The fixed fin of a 2 m drone stands on the tailplane and carries the rudder. X is aft from the nose, Z up from the belly, in mm. Its seat falls from Z 123 at X 1125 to Z 116.5 at X 1217. A pocket in the seat is free from X 1125 to 1150, 14 wide, above Z 110.5. A carbon tube, 4 across, stands in the tailplane at X 1162 and reaches up to Z 270. Ahead of X 1125 the fuselage carries a fin root up to Z 149, where the whole section runs from X 1073 to 1256 and is 17.5 thick. The rudder turns about X 1217 on hinges at Z 167, 217 and 268, with leaves 12 × 11 × 1. A gust at top speed pushes with 10 N, 100 above the seat. Two dark strips, 19 × 3, and a 14 × 12 plate, each 1 thick, go on the left side. 600 a year, from a mould that opens straight.

Foam gives the shape and the carbon tube the strength. If the tube alone takes the gust, 10 N × 100 mm on its section modulus of 5.3 mm³ (4 mm outside, 2.5 inside) gives some 190 MPa, which carbon stands. So the fin itself can be moulded foam with no other stiffener.

Glue alone would leave its joint with the tailplane too weak. The tube's foot stands only 25 mm deep in the tailplane's foam, and would press on it with 6 × 1125 N mm / (4 mm × 25² mm²) = 2.7 MPa, where foam yields at about 0.3. That leaves the gust to the glued seat, whose section modulus of some 2500 mm³ gives 0.4 MPa, about what foam tears at. So a strip of 50 g/m² glass cloth, 36 mm wide to stay below the dark strips, is laid in epoxy along each side of the joint, half on the fin and half on the tailplane. Each strip carries some 75 N over 90 mm, and the foam under it only 0.05 MPa in shear. In a sharp corner that pull would peel the cloth off, so the corner is first filled with thickened epoxy to a radius of 5 mm. This spreads the pull to 75 N / (90 mm × 5 mm) = 0.17 MPa, under half of what tears the foam.

It sweeps back from the fuselage's root to a top at Z 325, and thins from about 18 mm to 4. A tenon 25 × 14 mm fills the pocket down to Z 111 and sets the fin's place while the glue cures. The rear face stops 0.8 mm ahead of the rudder's axis.

The groove for the tube and the pockets for the hinges all open to the right side. The recesses for strips and plate are on the left. The mould therefore parts along the middle and opens sideways without loose cores. Shallow lines cross it at Z 149 and 297.

The model, in CadQuery:

```python
"""Fin."""

import math
import cadquery as cq

PLAY = 0.2  # half of it sets the grooves up the fin's sides out from the skin
DRAFT = 1.5  # of the pockets for hinges
SEAM, SEAM_DEPTH = 1.4, 0.6  # moulded panel lines
EDGE = 3  # thickness of the trailing edges
LENGTH = 1258
RUDDER_X = 1217
SEAT = (1082, 1222, 95, 116)  # the slot that the tailplane slides into: x and z, from and to
TAIL_SCREWS = (1108, 1140)
TAIL_PLATE = (52, 14)
FIN_SPAR, FIN_SPAR_AT = (4, 2.5, 175), (1162, 95)
FIN_FOOT = [(1125, 123), (RUDDER_X, 116.5)]  # x, z of its joint with the tailplane, covered on both sides with glass cloth, which isn't drawn
FIN_TENON_Z = 111
FIN = [(108, 980, 1258, 19), (122, 1008, 1257, 19), (131, 1036, 1257, 18.5), (138, 1057, 1256, 18), (147, 1072, 1256, 17.5), (162, 1083, 1255, 17),
       (200, 1104, 1253, 15), (250, 1132, 1251, 13), (296, 1158, 1249, 11), (311, 1168, 1249, 10), (318, 1180, 1248, 8), (323, 1205, 1248, 6), (325, 1232, 1248, 4)]
FIN_SEAMS, FIN_SEAM_X = (149, 297), FIN_FOOT[0][0]  # below the first and ahead of x, its root is part of the fuselage
FIN_LINE = [(1125, 150), (1166, 272)]
FIN_WINDOW_AT, FIN_WINDOW = (1204, 284), (14, 12)  # dark inlays on the left side
FIN_STRIPS_AT, FIN_STRIP = [(1139, 144), (1198, 143)], (19, 3)
INLAY_T = 1
HINGE_GAP = 0.8
LEAF_L = 12
LEAF_W = 11
LEAF_T = 1
KNUCKLE_D = 3
RUDDER_HINGES = (167, 217, 268)


def blend(rows, x):
    """The row at x, on a smooth curve that passes through the rows and never overshoots them."""
    keys = [r[0] for r in rows]
    k = min(max(sum(key <= x for key in keys) - 1, 0), len(rows) - 2)
    h = keys[k + 1] - keys[k]
    t = (x - keys[k]) / h

    def slope(j, i):
        p, q = ((rows[m + 1][i] - rows[m][i]) / (keys[m + 1] - keys[m]) for m in (max(j - 1, 0), min(j, len(rows) - 2)))
        return 2 * p * q / (p + q) if p * q > 0 else 0

    return (x, *((1 + 2 * t) * (1 - t) ** 2 * rows[k][i] + t * (1 - t) ** 2 * h * slope(k, i)
                 + t * t * (3 - 2 * t) * rows[k + 1][i] + t * t * (t - 1) * h * slope(k + 1, i) for i in range(1, len(rows[0]))))


def steps(a, b, count):
    return [a + (b - a) * k / count for k in range(count + 1)]


def foil_wire(points):
    points = [cq.Vector(*p) for p in points]
    return cq.Wire.assembleEdges([cq.Edge.makeSpline(points, parameters=[float(k) for k in range(len(points))]),
                                  cq.Edge.makeLine(points[-1], points[0])])


def lofted(section, outline, start, end, count):
    """A loft through sections that lie evenly along its surface, so that it doesn't ripple. section(s) gives the points at s."""
    fine = [start + (end - start) * (1 - math.cos(t)) / 2 for t in steps(0, math.pi, 150)]
    rows = [section(s) for s in fine]
    run = [0]
    for a, b in zip(rows, rows[1:]):
        run.append(run[-1] + sum(map(math.dist, a, b)))
    stations = [blend(list(zip(run, fine)), r)[1] for r in steps(0, run[-1], count)[1:-1]]
    return cq.Solid.makeLoft([outline(section(s)) for s in (start, *stations, end)])


def foil_point(chord, thick, share, side):
    """A point (aft, up) of a symmetrical NACA four-digit section with a blunt trailing edge; side: 1 above, -1 below."""
    half = 5 * thick * (0.2969 * math.sqrt(share) - 0.126 * share - 0.3516 * share ** 2 + 0.2843 * share ** 3 - 0.1036 * share ** 4)
    return chord * share, side * (half + EDGE / 2 * share ** 2)


def foil(chord, thick):
    """Points of that section, from the trailing edge over the top and back."""
    return [foil_point(chord, thick, t * t, 1 if t < 0 else -1) for t in steps(-1, 1, 16)]


def fin_section(z, inset=0.0):
    _, nose, tail, thick = blend(FIN, z)
    return [(nose + inset + u, w, z) for u, w in foil(tail - nose - inset, thick - 2 * inset)]


def fin_side(x, z):
    """A point on the fin's left side."""
    _, nose, tail, thick = blend(FIN, z)
    return cq.Vector(x, foil_point(tail - nose, thick, (x - nose) / (tail - nose), -1)[1], z)


def skin_plane(x, z, length, height, point):
    """The plane of a flat plate that lies in a left-hand surface."""
    low, high, fore, aft = point(x, z - height / 2), point(x, z + height / 2), point(x - length / 2, z), point(x + length / 2, z)
    return cq.Plane(origin=(low + high) * 0.5, xDir=aft - fore, normal=(aft - fore).cross(high - low))


INLAYS = [(skin_plane(*spot, *size, fin_side), size) for spot, size in [(FIN_WINDOW_AT, FIN_WINDOW), *((s, FIN_STRIP) for s in FIN_STRIPS_AT)]]


def hinge_pocket(z):
    """A pocket, open towards the fin's right side, on whose floor the hinge's leaves are glued."""
    floor = cq.Workplane(cq.Plane(origin=(RUDDER_X, 0, z), xDir=(1, 0, 0), normal=(0, 1, 0)))
    depth = 12
    spread = 2 * depth * math.tan(math.radians(DRAFT))
    leaves = (
        floor.workplane(offset=-LEAF_T / 2)
        .rect(2 * LEAF_L + 2, LEAF_W + 2)
        .workplane(offset=depth)
        .rect(2 * LEAF_L + 2 + spread, LEAF_W + 2 + spread)
        .loft(ruled=True)
    )
    knuckle = (
        cq.Workplane(floor.plane)
        .workplane(offset=-KNUCKLE_D / 2 - 0.3)
        .rect(KNUCKLE_D + 1.2, LEAF_W + 1)
        .extrude(KNUCKLE_D)
    )
    return leaves.union(knuckle)


def hinge_line_groove(start, end):
    return cq.Solid.makeCylinder(SEAM / 2, (end - start).Length, start, end - start)


def fin_share():
    top, front = FIN[-1][0] + 10, SEAT[0] - 30
    return [(LENGTH + 20, top), (front, top), (front, FIN_SEAMS[0]), (FIN_SEAM_X, FIN_SEAMS[0]), *FIN_FOOT]


def fin_line(z):
    core = cq.Solid.extrudeLinear(foil_wire([(x, y, z - 1) for x, y, _ in fin_section(z + SEAM / 2, SEAM_DEPTH)]), [], cq.Vector(0, 0, SEAM + 2))
    return (
        cq.Workplane("XY", origin=(SEAT[0] - 30, 0, z))
        .box(RUDDER_X + 20 - (SEAT[0] - 30), 40, SEAM, centered=(False, True, False))
        .cut(cq.Workplane(obj=core))
    )


def fin_outside():
    skin = lofted(fin_section, foil_wire, FIN[0][0], FIN[-1][0], 34)
    fin = cq.Workplane("XZ").polyline(fin_share()).close().extrude(40, both=True).intersect(cq.Workplane(obj=skin))
    fin = fin.cut(cq.Workplane("YZ", origin=(RUDDER_X - HINGE_GAP, 0, 0)).rect(100, 1000).extrude(100))

    middle = sum(TAIL_SCREWS) / 2
    tenon = cq.Workplane("XY", origin=(FIN_SEAM_X, 0, FIN_TENON_Z)).box(
        middle + TAIL_PLATE[0] / 2 - FIN_SEAM_X, TAIL_PLATE[1], FIN_FOOT[0][1] - FIN_TENON_Z + 1, centered=(False, True, False))
    fin = fin.union(tenon)

    for z in FIN_SEAMS:
        fin = fin.cut(fin_line(z))
    for way in (1, -1):
        groove = hinge_line_groove(*(cq.Vector(x, way * (fin_side(x, z).y - PLAY / 2), z) for x, z in FIN_LINE))
        fin = fin.cut(cq.Workplane(obj=groove))
    for plane, (length, height) in INLAYS:
        fin = fin.cut(cq.Workplane(plane).workplane(offset=-INLAY_T).rect(length + 0.2, height + 0.2).extrude(3))
    return fin


def fin_pockets():
    """In its right side"""
    pockets = (
        cq.Workplane("XY", origin=(FIN_SPAR_AT[0], 10, FIN_SPAR_AT[1]))
        .slot2D(20 + FIN_SPAR[0], FIN_SPAR[0], 90)
        .extrude(FIN_SPAR[2])
    )
    for z in RUDDER_HINGES:
        pockets = pockets.union(hinge_pocket(z))
    return pockets


result = fin_outside().cut(fin_pockets())
```
